Six of these hold the upper deck of a small quadcopter 21 mm above the deck below; that makes 120,000 a year.

Each takes an M3 screw at both ends, on its axis. From the top, 5 mm of screw enters. From below it is 5 mm at two places and 6.5 mm at the other four, and one part must serve everywhere, either way up. A battery presses the upper deck down with 82 N, shared by the four posts round the middle. A soft plastic fitting is pushed down over two of the posts from above and grips them, so the outside must be round and smooth, without an edge that cuts it. The craft is flown outdoors and weight matters.

Round, with a thread at each end, the part is a bar-lathe job. Aluminium 6061-T6 keeps it light, and anodising protects it outdoors.

The diameter is 5 mm, which leaves a 1 mm wall round the M3 thread. Load hardly matters: a quarter of 82 N over that 12.6 mm² ring is under 2 MPa.

A 2.5 mm hole runs right through, so one drilling serves both threads. Each thread is 9 mm deep. That takes the longest screw, 6.5 mm, with room to spare, and since both ends are alike the post can't be fitted wrongly. The end edges have 0.3 mm chamfers, which lead the soft fitting on without cutting it.

The part in CadQuery (millimetres):

```python
"""Post."""

import cadquery as cq

M3 = 3
M3_CORE = 2.5
POST_H = 21
POST_D = 5
POST_THREAD = 9
LEAD_IN = 0.3
length = POST_H

post = (
    cq.Workplane("XY")
    .circle(POST_D / 2)
    .extrude(length)
    .edges("%CIRCLE")
    .chamfer(LEAD_IN)
    .faces(">Z")
    .workplane()
    .hole(M3_CORE)
    .faces("<Z")
    .workplane()
    .hole(M3, POST_THREAD)
    .faces(">Z")
    .workplane()
    .hole(M3, POST_THREAD)
)

result = post
```
